Close the gap between a centrifuge's spill well and the fixed deck above it. The well floats on rubber mounts, so whatever fills the gap must hardly pass on vibration.

Origin: the well's axis at its rim, y rearward. The rim is a flat ring from radius 74 to 82. The deck's underside is 1.8 mm above it and has a round opening of radius 74. From y 16.1 rearward the underside curves up into a sloping panel, with a radius of 10.2 mm. At the back a block stands on the rim; its front edge is at y 23.9, and a seal of its own takes over there. The gap needs closing only in front of it. The block's seal is soft foam too, 2.5 mm thick, on the block's sloping front, from x 75 to 80 on either side. Its foot comes forward to y 22, where it hangs 1.8 mm above the rim.

Splashes of cell suspension and cleaning fluid reach the joint, but no standing pressure. 400 a year are needed.

A firm seal would carry the drive's vibration into the deck. I use soft closed-cell foam, 2.5 mm thick. In the 1.8 mm gap it is squeezed by 0.7 mm, or 28%, which closes the joint with little force.

The strip is 5 mm wide, from radius 75 to 80. It therefore starts 1 mm outside the deck's opening and ends 2 mm inside the rim's outer edge, with a full bearing on both faces where the deck is flat.

It is an open ring that runs on to y 23.9, under the foot of the block's seal and up against the block. A plain strip that ended at y 22 would leave the joint open at both ends: behind y 19.8 the rising deck no longer touches 2.5 mm of foam, at y 22 it clears it by 1.2 mm, and from there to the block nothing would fill the 1 to 1.8 mm under the foot. From y 16.5 rearward the strip is widened to the rim's outer edge, so that it meets the block's seal over 3 mm; 5 mm wide, it would meet it over less than 2 mm.

Each end also has a second piece of the same 2.5 mm foam on top, which laps onto the front of the block's seal. The two layers, 5 mm, are squeezed by 56% at y 19, where the gap is 2.2 mm, and by 26% at y 22, where it is 3.7 mm; at y 23 they and the block's seal make 7.8 mm of foam in 4.5 mm. The second piece's front edge is pared to 45 degrees, from y 16.5 to 19, because a square step would press the strip down and leave a channel in front of it. The doubled ends are only 7.4 mm long, so they add little force.

The strip is stuck on once the block stands, its ends tucked under the foot first, so that it can't be caught under the block; the second pieces follow. All are die-cut from self-adhesive sheet and go on before the deck does.

CAD program (build123d, mm):

```python
"""Well gasket. The well's rim, the brief's origin, is drawn at z = 176."""

from functools import cache
from build123d import *

SEAL_T = 2.5
SEAL_W = 5
WELL_R = 74
WELL_OUT = 82
WELL_RIM = 176
ENDS_Y = (19, 23.9)  # the ends have their full height from here to the block
CUT = Mode.SUBTRACT


def block(xs, ys, zs, mode=Mode.ADD):
    with Locations((min(xs), min(ys), min(zs))):
        Box(*(abs(b - a) for a, b in (xs, ys, zs)), align=Align.MIN, mode=mode)


def outline(plane, points, radius=0):
    """radius rounds all corners; a third number in a point rounds that corner alone."""
    with BuildSketch(plane) as sketch:
        Polygon(*[point[:2] for point in points], align=None)
        if radius:
            fillet(sketch.vertices(), radius)
        for x, y, own in (point for point in points if len(point) == 3):
            fillet(sketch.vertices().sort_by_distance((x, y))[0], own)
    return Sketch([f if f.normal_at().dot(plane.z_dir) > 0 else -f for f in sketch.sketch.faces()])


def turned(*points, mode=Mode.ADD):
    """The profile (radius, z) revolved about z."""
    revolve(outline(Plane.XZ, points), Axis.Z, mode=mode)


@cache
def make_well_gasket():
    inner, top, high, far = WELL_R + 1, WELL_RIM + SEAL_T, WELL_RIM + 2 * SEAL_T, 2 * WELL_OUT
    start, end = ENDS_Y
    with BuildPart() as gasket:  # under the deck, from one end of the thermal block round to the other
        # The ends are wider, and a second piece of foam with a pared front edge lies on each
        turned((inner, WELL_RIM), (WELL_OUT, WELL_RIM), (WELL_OUT, high), (inner, high))
        front = [(-far, WELL_RIM), (start - SEAL_T, WELL_RIM), (start - SEAL_T, top), (start, high), (-far, high)]
        extrude(outline(Plane.YZ, front), far, both=True, mode=CUT)
        turned((inner, WELL_RIM), (inner + SEAL_W, WELL_RIM), (inner + SEAL_W, top), (inner, top))
        block((-far, far), (end, far), (WELL_RIM, high), CUT)
    return gasket.part


result = make_well_gasket()
```
